- Lets the light in a toy quadcopter's arm shine downward and closes the opening.
- Datum: middle of the opening, on the inner face of the arm's floor, x along the arm, z up, mm.
- Opening: 8.6 x 4.8, corner radius 2, through a 0.9 mm floor.
- Two pegs, 1.4 across at the root, stand on the floor at x = ±6.
- Ribs stand either side, 7.0 apart, with a 0.3 mm radius at each root.
- A light board, 16.4 x 6.6 x 0.8, drops over the same pegs on top of the lens; its lamp faces down in the middle. Tubes from the roof hold the stack down and end at z = 1.95.
- Dropped in from above by hand; nothing may rattle loose or fall out below.
- Sees knocks from toys and floors.
- 400,000 a year.

Clear and able to take knocks means polycarbonate, moulded in one piece. It needs no fixing of its own, since pegs and light board already trap whatever lies between them.

A flange 16.4 x 6.0 x 1.0 mm lies on the floor and is too big to fall through. With the 0.8 mm board on top the stack is 1.8 mm high, which leaves 0.15 mm under the tubes. I keep the flange narrower than the board so that its edges clear the radii at the roots of the ribs. Two 1.6 mm holes drop over the pegs.

The window below is 0.12 mm smaller than the opening on every side. It reaches down 1.5 mm, so it stands 0.6 mm proud of the arm, with a bevelled edge that slides off obstacles. From above it is hollowed by 1.5 mm. That makes room for the lamp and leaves a face 1 mm thick, the same as the flange, so the piece cools evenly.

The part in CadQuery (millimetres):

```python
"""Light lens."""

import cadquery as cq

SKIN = 1.0
ROOT = 0.3
ARM_PEGS = (-42, -30)
PEG_HOLE_D = 1.6
LIGHT_X = sum(ARM_PEGS) / 2
LIGHT_BOARD = (16.4, 6.6, 0.8)
LENS_WINDOW = (8.6, 4.8)


def outline(length, width, r, z=0, inset=0):
    """A rounded oblong of half sizes length and width, at height z, moved inward by inset."""
    return (
        cq.Sketch()
        .rect(2 * (length - inset), 2 * (width - inset))
        .vertices()
        .fillet(r - inset)
        .moved(cq.Location(cq.Vector(0, 0, z)))
    )


def stack(length, width, r, *levels):
    """A solid on one plan, through levels of (height, inset)."""
    sections = [outline(length, width, r, z, inset) for z, inset in levels]
    return cq.Workplane("XY").placeSketch(*sections).loft(ruled=True)


length, width = (size / 2 - 0.12 for size in LENS_WINDOW)
lens = (
    cq.Workplane("XY")
    .box(LIGHT_BOARD[0], LIGHT_BOARD[1] - 2 * ROOT, SKIN, centered=(True, True, False))
    .edges("|Z")
    .fillet(1)  # clears the radius at the root of the arm's ribs
    .faces(">Z")
    .workplane(origin=(0, 0, SKIN))
    .pushPoints([(x - LIGHT_X, 0) for x in ARM_PEGS])
    .hole(PEG_HOLE_D)
    .union(stack(length, width, 1.9, (0, 0), (-1, 0.02), (-1.5, 0.5)))
    .cut(stack(length, width, 1.9, (SKIN, 0.9), (-0.5, 1)))
)

result = lens
```
